Needed: 60,000 a year, three in each mini centrifuge. Together they carry the motor and rotor, 0.15 kg, and keep the shake of an unevenly loaded rotor out of the body.

- The rotor turns at 117 Hz. Sideways, the drive should swing on its mounts at no more than 40 Hz.
- The drive's steel bracket is 1.52 mm thick and has a 10 mm eye for each mount. The mount must hold it without other fastening.
- The mount sits on a plastic post, 6.0 mm across at its free end and 6.3 at its root, 13.4 mm long. A 9 mm washer, screwed to the post's end, closes it.
- The bracket's eye should sit midway along the post, and can sway 1.5 mm.
- Rooms up to 35 C.

Below 40 Hz with 0.05 kg on each mount, the stiffness across may be at most 0.05 × (2π × 40)² = 3,200 N/m, or 3.2 N/mm. A solid rubber bush would be far stiffer. This is a hollow spool of soft silicone, 30 Shore A, whose two thin necks give about 2 N/mm across and 8 N/mm along. That puts the swing near 32 Hz.

The necks are 0.8 mm thick and narrow from the eye to the ends. Only the last millimetre at each end grips the post, with a 5.8 mm bore. Between them the wall stands up to 1.1 mm off the post, which gives the eye most of its 1.5 mm of sway; the soft wall yields for the rest.

A groove 10 mm across and 1.52 mm wide takes the bracket. Lips 12.4 mm across hold it, and fold to button through the eye.

The spool is 14 mm long, so the washer squeezes it by 0.6 mm and it can't rattle. It is compression moulded and stripped off a core pin.

CAD program (OpenSCAD, mm):

```openscad
// Damper.

$fn = 96;

BOSS_D = 6;
SHEET = 1.52;
EYE_D = 10;
DAMPER_L = 14;
DAMPER_D = 12.4;
DAMPER_WALL = 0.8;
DAMPER_LIP = 1.1;

module half_profile() {
    end = DAMPER_L / 2;
    lip = SHEET / 2 + DAMPER_LIP;
    eye = EYE_D / 2;
    bore = BOSS_D / 2 - 0.1;

    polygon([
        [eye, 0], [eye, SHEET / 2], [DAMPER_D / 2, SHEET / 2], [DAMPER_D / 2 - 0.3, lip], [eye, lip],
        [bore + DAMPER_WALL, end - 1], [bore + DAMPER_WALL, end],
        [bore, end], [bore, end - 1], [eye - DAMPER_WALL, lip], [eye - DAMPER_WALL, 0],
    ]);
}

module damper() {  // 30 Shore A; its two hollow necks give 8 N/mm along and 2 N/mm across
    rotate_extrude()
        union() {
            half_profile();
            mirror([0, 1, 0]) half_profile();
        }
}

damper();
```
